Where a robot's main cable bundle leaves the turret, something has to hold it, so that the swinging arm flexes the free loop and not the part inside. The bundle passes square through a flat iron web and sits in a split rubber grommet: 34 mm bore, made for a 42 mm hole, lips 47 across. Datum is the bundle's axis on the web's face. On that axis the web has a closed 44 mm hole for the bundle. Two M6 threads are ready in the web at x = -48, y = ±10. The bundle has eight cables and an earth lead, the thickest 10 mm, and they arrive with plugs already on. They are pulled through the web's hole first, so the holder has to take them in from the side. The pull is only that of the flexing bundle. Welding shop, indoors. Volume: 400 a year.

The cables are through the web before the plate takes them, and a closed eye would have to be threaded over every plug. The plate therefore has a 42 mm hole for the grommet with an 11 mm gap out to the edge. The cables, 10 mm at most, are laid in one after another while the plate is off the web, since the web's closed hole lets nothing in from the side. The split grommet then closes round them and is pressed into the eye, and the plate is screwed on. The grommet's inner lip, 47 mm across, is squeezed into the web's 44 mm hole and still laps the plate by 1 mm. The gap faces away from the screws, so both sides of the eye stay tied to the fixed end.

All loads are small and the web is flat, so this is one flat piece of S235 sheet, 2.66 mm thick, cut by laser with no bend. A rim of 10 mm surrounds the eye, wider than the grommet's lips. Two straight flanks run from it to a tail 58 mm from the centre, which holds two 6.6 mm holes with 6.7 mm of metal behind them.

CAD program (build123d, mm):

```python
"""Cable holder."""

import math
from build123d import *

SHEET = 2.66
CLEAR = {3: 3.4, 4: 4.5, 5: 5.5, 6: 6.6, 8: 9, 10: 11, 12: 13.5}


def polar(r, angle):
    return r * math.cos(math.radians(angle)), r * math.sin(math.radians(angle))


HOLDER_D, HOLDER_TAIL, HOLDER_SCREWS = 62, 58, [(-48, -10), (-48, 10)]      # cable holder
HOLDER_GAP = 11
GROMMET = (34, 42, 47)


def outline(points):
    """A polygon; a third number rounds that corner."""
    face = Face(Wire.make_polygon([p[:2] for p in points]))
    for x, y, r in (p for p in points if len(p) == 3):
        face = face.fillet_2d(r, [face.vertices().sort_by_distance((x, y, 0))[0]])
    return face if face.normal_at().Z > 0 else -face


def oblong(x0, x1, y0, y1, r=0):
    return outline([(*p, r) if r else p for p in ((x0, y0), (x1, y0), (x1, y1), (x0, y1))])


def teardrop(r, points):
    """A circle, drawn out by two tangents to the points, which run anticlockwise."""
    swing = lambda p: math.degrees(math.acos(r / math.hypot(*p[:2])))
    bearing = lambda p: math.degrees(math.atan2(p[1], p[0]))
    a, b = bearing(points[0]) - swing(points[0]), bearing(points[-1]) + swing(points[-1])
    straight = Wire.make_polygon([polar(r, a), *(p[:2] for p in points), polar(r, b)], close=False)
    face = Face(Wire([*straight.edges(), Edge.make_three_point_arc(polar(r, b), polar(r, b + (a - b) % 360 / 2), polar(r, a))]))
    for x, y, blend in (p for p in points if len(p) == 3):
        face = face.fillet_2d(blend, [face.vertices().sort_by_distance((x, y, 0))[0]])
    return face


def pierced(sketch, *holes):
    """A flat with round holes, each given as (diameter, places)."""
    with BuildSketch() as s:
        add(sketch)
        for d, spots in holes:
            with Locations(*spots):
                Circle(d / 2, mode=Mode.SUBTRACT)
    return s.sketch.face()


def with_eye(sketch, grommet, at, gap, bearing):
    """The hole for a grommet, and a gap from it out to the edge."""
    with BuildSketch() as s:
        add(pierced(sketch, (grommet[1], [at])))
        add(Pos(*at) * oblong(0, 50, -gap / 2, gap / 2).rotate(Axis.Z, bearing), mode=Mode.SUBTRACT)
    return s.sketch.face()


def cable_holder_flat():
    return with_eye(pierced(teardrop(HOLDER_D / 2, [(-HOLDER_TAIL, 19, 5), (-HOLDER_TAIL, -19, 5)]), (CLEAR[6], HOLDER_SCREWS)), GROMMET, (0, 0), HOLDER_GAP, 0)


with BuildPart() as p:
    extrude(cable_holder_flat(), SHEET)

result = p.part
```
